This pinion carries the whole drive of a micro servo from the motor's shaft into the gear train. Datum: the motor's front face, heights along the shaft.

- Shaft 0.8 across, ending at 1.8, knurled to 0.86 between 0.45 and 0.95.
- The motor's fixed nose rises to 0.15.
- Mates at 5.0 centres with a nylon wheel: 42 teeth, module 0.2, 25°, shift -0.25, from 1.32 to 1.92. Ratio 42:8.
- Motor and pinion go in together through a 2.8 hole.
- Another gear passes above at 3.48.
- 0.82 mN·m at stall, up to 31,000 rpm.
- Its height on the shaft must come right without a gauge.
- 300,000 a year.

Eight teeth of module 0.2 leave only 0.23 mm between the tooth roots and a 0.8 mm shaft. A press fit there could split them. So the grip goes into a separate hub below the teeth, 2.5 mm across and 0.7 high, with a 0.79 mm bore over the knurl. Its wall is 0.85 mm. Under the teeth the bore has the shaft's own size.

The bore is blind. The pinion is pushed until its floor meets the shaft's end, which sets the height: the hub starts 0.35 above the motor's front face, so 0.20 clear of its fixed nose, and ends 0.27 below the mating wheel. The teeth run on to 2.10, past the wheel's upper face.

Everything stays within 2.5 mm, so it passes the 2.8 mm hole. Tooth force is only 0.82 / 0.8 = 1 N, which acetal carries easily, and it runs well against nylon. It is injection moulded through one gate in the closed end, which leaves no weld line.

The model, in FreeCAD:

```python
"""Motor pinion.

z = 0 is the hub's open end, 0.35 above the motor's front face; the teeth point up, away from the motor.
The Z_ constants are heights in the servo's case, where the motor's front face lies at 11.
"""

import math

import FreeCAD as App
import Part
from FreeCAD import Vector

STAGE_1 = (0.2, 8, 42, 0.25, (0.95, 0.85), (0.95, 0.85))
PRESSURE_ANGLE, BACKLASH = 25, 0.1  # each gear gives half the backlash, in modules
Z_DECK = 12.0
DECK_T = 1.0
PAD_H = 0.26
FLOAT = 0.06
Z_A = Z_DECK + PAD_H + FLOAT
Z_CEILING = Z_DECK - DECK_T
PINION_HUB_D, PINION_HUB_H, PINION_CAP, HUB_GAP, HUB_GRIP = 2.5, 0.7, 0.3, 0.27, 0.01
Z_PINION = Z_A - HUB_GAP - PINION_HUB_H
PIN_CHAMFER = 0.1
MOTOR_SHAFT_D = 0.8
MOTOR_SHAFT_L = 1.8


def polar(radius, degrees):
    return Vector(radius * math.cos(math.radians(degrees)), radius * math.sin(math.radians(degrees)), 0)


def spur(module, teeth, shift, addendum, depth):
    """Involute teeth with full round roots that run smoothly into the flanks; one tooth points along +x."""
    alpha, pitch = math.radians(PRESSURE_ANGLE), 360 / teeth
    pitch_r = module * teeth / 2
    base_r, tip_r = pitch_r * math.cos(alpha), pitch_r + module * (shift + addendum)
    foot_r = max(base_r, pitch_r + module * (shift - depth))
    thickness = module * (math.pi / 2 + 2 * shift * math.tan(alpha) - BACKLASH / 2)

    def half_angle(radius):
        beta = math.acos(base_r / radius)
        return math.degrees(thickness / 2 / pitch_r + math.tan(alpha) - alpha - math.tan(beta) + beta)

    half_gap = math.radians(pitch / 2 - half_angle(foot_r))
    lean = half_gap + math.acos(base_r / foot_r)
    root_r = foot_r * (math.cos(half_gap) - math.sin(half_gap) * (1 - math.sin(lean)) / math.cos(lean))
    flank = [(r, half_angle(r)) for r in (foot_r, (foot_r + tip_r) / 2, tip_r)]
    edges = []
    for at in (n * pitch for n in range(teeth)):
        rise, fall = ([polar(r, at + side * half) for r, half in flank] for side in (-1, 1))
        gap = [fall[0], polar(root_r, at + pitch / 2), polar(foot_r, at + pitch - flank[0][1])]
        edges += [Part.Arc(*arc).toShape() for arc in (rise, [rise[2], polar(tip_r, at), fall[2]], fall[::-1], gap)]
    return Part.Face(Part.Wire(edges))


def pinion(stage):
    module, teeth, _, shift, heights, _ = stage
    return spur(module, teeth, shift, *heights)


# The blind bore stops on the shaft's end, and has its size under the teeth; only the thick hub is tight, over the knurl
depth, tight_r = Z_CEILING + MOTOR_SHAFT_L - Z_PINION, (MOTOR_SHAFT_D - HUB_GRIP) / 2
hub_top = Vector(0, 0, PINION_HUB_H)
gear = Part.makeCylinder(PINION_HUB_D / 2, PINION_HUB_H)
teeth = pinion(STAGE_1).translated(hub_top).extrude(Vector(0, 0, depth + PINION_CAP - PINION_HUB_H))
gear = gear.fuse(teeth).removeSplitter()
gear = gear.cut(Part.makeCylinder(tight_r, PINION_HUB_H))
gear = gear.cut(Part.makeCone(tight_r + PIN_CHAMFER, tight_r, PIN_CHAMFER))
gear = gear.cut(Part.makeCylinder(MOTOR_SHAFT_D / 2, depth - PINION_HUB_H, hub_top))

result = gear
Part.show(result)
```
